A pavement delivery robot of 55 kg has a welded frame. This beam closes the frame across each end, at the nose and at the tail.

- Two rails of aluminium 6063-T6 tube, 20 mm square with 1.5 mm walls, meet its inner face squarely. Their centre lines are 140 mm either side of the robot's centre plane, level with the beam's own.
- A 20 mm square post stands on its top face over each rail's line.
- If the robot drives against a wall, its motors can push with 300 N. Take that at the middle of the beam.
- The wheel arches leave 190 mm either side of the centre plane.
- It sits behind a plastic skirt, and rain and road dirt reach it.
- 40 are needed a year.

The beam has to tie two rails together and take 300 N at mid span. I use the rails' own material and section, aluminium 6063-T6 tube of 20 x 20 x 1.5 mm, so that the faces meet flush and weld with equal walls.

Over the 280 mm between the rails' lines, 300 N gives 300 x 280 / 4 = 21 N m. The tube's section modulus is 637 mm³, so the stress is 33 MPa. Beside a weld this alloy still yields at 65 MPa or more.

The length is 340 mm. That is 20 mm past each rail's outer face, which leaves a seat for a weld on that side too, and it stays 20 mm inside the wheel arches. The ends are sawn square. Nothing is screwed to the beam, so it has no holes, and a saw is all it needs.

The part in CadQuery (millimetres):

```python
"""Bumper beam."""

import cadquery as cq

TUBE = 20
TUBE_WALL = 1.5
BUMPER_L = 340

result = (
    cq.Workplane("YZ")
    .rect(TUBE, TUBE)
    .rect(TUBE - 2 * TUBE_WALL, TUBE - 2 * TUBE_WALL)
    .extrude(BUMPER_L / 2, both=True)
)
```
